- Rolling frame of a drone's camera gimbal. It joins the roll motor to the two side arms that hold the camera ball; 200 a year.
- Datum: ball centre; Y aft along the roll axis, Z up; mm.
- Motor: 35 across, face at Y 47.5, M2 threads on a 30 circle at 45°. A plug on that face stands 2.8 proud, up to 8.9 off the axis. Leads leave toward -X.
- Fixed base behind: 38 across, ends at Y 62.5. A recess below, to 35 diameter, spans ±55°, Y 62.5 to 65.2. A lock ring starts at Y 65.5.
- Roll: 45° each way, then a stop.
- Side arms seat at X ±23, with 2.2 mm screws at Y 41, Z ±6.5, and keys 7.7 wide and 0.9 high ending at Y 47.5.
- The ball is 81 across. Fully down, a lens mount 14.4 wide at X 4.5 reaches back to Y 37.
- Load: 5 N at the ball. Rain.

With only 5 N to carry, clearance and roundness matter more than strength. The neck is sintered in PA12 with the roll axis upright, so that it comes out round.

It is a tube, 46 mm across with a 2 mm wall, that shrouds the motor and overlaps the fixed base by 2.5 mm. It ends 0.5 mm short of the lock ring. A 3 mm bulkhead takes the four motor screws, and its 19 mm hole clears the plug. A slot toward -X lets the leads out to the side arm.

Flat pads, 20 mm high, seat the side arms. Thickened behind, they give the screws 8 mm of depth. A keyway 8 mm wide and 1 mm deep sets each arm's height and, by its closed end, its place along the axis.

A 4 mm rib inside the rear rim runs in the base's recess and stops the roll just past 45°. Flush with the rim, its rear face would have only 0.2 mm to the recess's end, and 0.3 mm between its inner face and the recess's floor would be too little as well. Sintering holds ±0.3 mm, and the motor screws' holes let the neck sit another 0.2 mm off the axis, so some necks would rub. The rib therefore ends at Y 64.7 and, toward the axis, at Z -18. That leaves 0.5 mm at both faces, and 1 mm of rib in the recess to stop the roll. The front is hollowed to clear the ball by 0.8 mm, and a notch below clears the lens by the same.

The part in CadQuery (millimetres):

```python
"""Neck."""

import cadquery as cq

SIDES = (-1, 1)
M2_CLEAR = 2.4
TAPPER_PILOT = 1.7
NOSE_Y = -68
ROLL_Z = 18.5
BALL_Y = -149
BALL_R = 40.5
BALL_GAP = 0.8
GIMBAL_MOTOR_D = 35
GIMBAL_MOTOR_L = 15
STATOR_PCD = 30
NECK_R, NECK_WALL, NECK_REAR, BULKHEAD_T = 23, 2, 65, 3
BULKHEAD_Y = NOSE_Y - BALL_Y - ROLL_Z - GIMBAL_MOTOR_L
PAD_HALF = 10
PAD_SCREWS = [(41, side * 6.5) for side in SIDES]
LENS_X = 4.5


def block(xs, ys, zs):
    centre = (sum(xs) / 2, sum(ys) / 2, sum(zs) / 2)
    return cq.Workplane("XY", origin=centre).box(
        abs(xs[1] - xs[0]), abs(ys[1] - ys[0]), abs(zs[1] - zs[0])
    )


def rod(d, start, end):
    """A round bar on the Y axis, from start forward to end."""
    return cq.Workplane("XZ", origin=(0, start, 0)).circle(d / 2).extrude(start - end)


neck = (
    rod(2 * NECK_R, NECK_REAR, 30)
    .faces(">Y").edges().chamfer(0.6)
    .union(block((-NECK_R, NECK_R), (30, BULKHEAD_Y), (-PAD_HALF, PAD_HALF)))
    .cut(rod(2 * (NECK_R - NECK_WALL), NECK_REAR, BULKHEAD_Y))
    .cut(rod(2 * (NECK_R - NECK_WALL), BULKHEAD_Y - BULKHEAD_T, 29))
)

for side in SIDES:
    pilots = (
        cq.Workplane("YZ", origin=(side * NECK_R, 0, 0))
        .pushPoints(PAD_SCREWS)
        .circle(TAPPER_PILOT / 2)
        .extrude(-side * (NECK_R - 15))
    )
    neck = (
        neck
        .union(block((side * 14, side * (NECK_R - 1)), (30, BULKHEAD_Y - 1), (-PAD_HALF, PAD_HALF)))
        .cut(block((side * (NECK_R - 1), side * (NECK_R + 1)), (30, BULKHEAD_Y), (-4, 4)))  # keyway that places the side arm
        .cut(pilots)
    )

stator_holes = (
    cq.Workplane("XZ", origin=(0, BULKHEAD_Y, 0))
    .polarArray(STATOR_PCD / 2, 45, 360, 4)
    .circle(M2_CLEAR / 2)
    .extrude(BULKHEAD_Y - 42)
)

neck = (
    neck
    .union(block((-2, 2), (NECK_REAR - 2.2, NECK_REAR - 0.3), (-NECK_R + 1, -GIMBAL_MOTOR_D / 2 - 0.5)))  # roll stop, 0.5 clear of the recess's end and floor
    .cut(cq.Workplane("XY").sphere(BALL_R + BALL_GAP))
    .cut(block((LENS_X - 9, LENS_X + 9), (30, 37.8), (-NECK_R, -15)))  # room for the lowest lens and its gland with the tilt at its lower stop
    .cut(rod(19, BULKHEAD_Y + 1, 40))
    .cut(block((-NECK_R - 1, 0), (39.5, BULKHEAD_Y - BULKHEAD_T), (-2.8, 2.8)))  # cable way
    .cut(stator_holes)
)

result = neck
```
